- Walls the sides and back of a robot's load bay, open at the front, and hides frame and cables from the load.
- Datum: robot's centre line, x forward; heights from the bay floor. Ceiling at 380.
- Four 20 mm posts centred at x 55 and -78, y ±168, with M5 slot nuts at heights 35 and 350, and at 178 for the shelf's ledges.
- A 311 mm wide shelf and wash tray must lift out between the walls; the tray's back is at x -148.5.
- Two ribs behind bear on the back wall at x -150.75, with M4 nuts at y ±80, heights 66 and 266.
- Door pillars: inner faces at y ±178, reaching forward from the front posts.
- Cables pass at height 369: through the back at y 42, and the left side at x 32. Grommet holes 14 mm.
- Sliding racks push with 24 N. Wiped with disinfectant.
- Goes in from above. 60 a year.

Three separate walls would leave two seams in the back corners, where spills collect. I fold the liner from one sheet of 1.5 mm aluminium instead, with four bends of 3 mm inside radius, and powder coat it for the wiping.

The side walls lie flat on the posts, so their inner faces are 313 mm apart and the 311 mm shelf and tray have 1 mm on each side. The posts and ribs back the sheet, so 1.5 mm is enough for a sliding rack.

At the front each wall turns outward for about 20 mm, to y 177. That flange closes the gap between wall and door pillar to 1 mm and stiffens the free edge. The sheet is 379.5 mm high, which leaves 0.5 mm under the ceiling.

All holes are laser cut in the flat: 5.5 mm for the post and ledge screws, 4.5 mm for the ribs, and two of 14 mm for the grommets.

The part in OpenSCAD (millimetres):

```openscad
// Bay liner. z counts from the ground under the robot; the bay floor lies at z = 310.

$fn = 96;
eps = 0.1;

DECK_T = 3;
FLOOR_Z = 307;
TOP_DECK_Z = 690;
FLOOR_TOP = FLOOR_Z + DECK_T;
FRAME_Y = 177;
LOCK_LEAD_Y = 42;
LOCK_LEAD_Z = 679;
BOWDEN_X = 32;
POST = 20;  // 20 x 20 profile, slot 6
POST_X = [55, -78];
POST_Y = 168;
LINER_T = 1.5;
LINER_BACK = -150;
LINER_FRONT = 89;
LINER_SCREW_Z = [345, 660];
SHELF_Z = 500;
SHELF_DROP = 12;
LINER_Y = POST_Y - POST / 2 - LINER_T;
RIB_Z = [390, 590];
RIB_SCREWS = [[-80, -14], [80, -14]];
LEAD_HOLE = 14;
CLEARANCE_4 = 4.5;
CLEARANCE_5 = 5.5;
BEND_R = 3;  // inside radius

y = LINER_Y + LINER_T / 2;
front = LINER_FRONT - LINER_T / 2;

// Hole at x, z through the side wall at mid-thickness y.
module sideways(x, y, z, d) {
    translate([x, y, z])
        rotate([90, 0, 0])
            cylinder(d = d, h = LINER_T + 2 * eps, center = true);
}

// Hole at y, z through the back wall.
module forward(y, z, d) {
    translate([LINER_BACK, y, z])
        rotate([0, 90, 0])
            cylinder(d = d, h = LINER_T + 2 * eps, center = true);
}

// The bay and the space in front of it, grown from the mid line of the sheet, with rounded bends.
module bay(grow) {
    mid_r = BEND_R + LINER_T / 2;
    margin = 20;
    offset(r = grow - mid_r)
        offset(delta = mid_r - grow)
            offset(r = mid_r + grow)
                offset(delta = -mid_r)
                    polygon([
                        [LINER_BACK, -y], [front, -y],
                        [front, -FRAME_Y - margin], [front + margin, -FRAME_Y - margin],
                        [front + margin, FRAME_Y + margin], [front, FRAME_Y + margin],
                        [front, y], [LINER_BACK, y]
                    ]);
}

// The section of the bent sheet, cut off at the ends of its front flanges.
module folded() {
    intersection() {
        difference() {
            bay(LINER_T / 2);
            bay(-LINER_T / 2);
        }
        translate([LINER_BACK - LINER_T, -FRAME_Y])
            square([LINER_FRONT - LINER_BACK + 2 * LINER_T, 2 * FRAME_Y]);
    }
}

difference() {
    translate([0, 0, FLOOR_TOP])
        linear_extrude(height = TOP_DECK_Z - FLOOR_TOP - 0.5)
            folded();

    for (side = [-1, 1], x = POST_X, z = concat(LINER_SCREW_Z, [SHELF_Z - SHELF_DROP]))
        sideways(x, side * y, z, CLEARANCE_5);

    for (z = RIB_Z, screw = RIB_SCREWS)
        forward(screw[0], z + screw[1], CLEARANCE_4);

    forward(LOCK_LEAD_Y, LOCK_LEAD_Z, LEAD_HOLE);
    sideways(BOWDEN_X, y, LOCK_LEAD_Z, LEAD_HOLE);
}
```
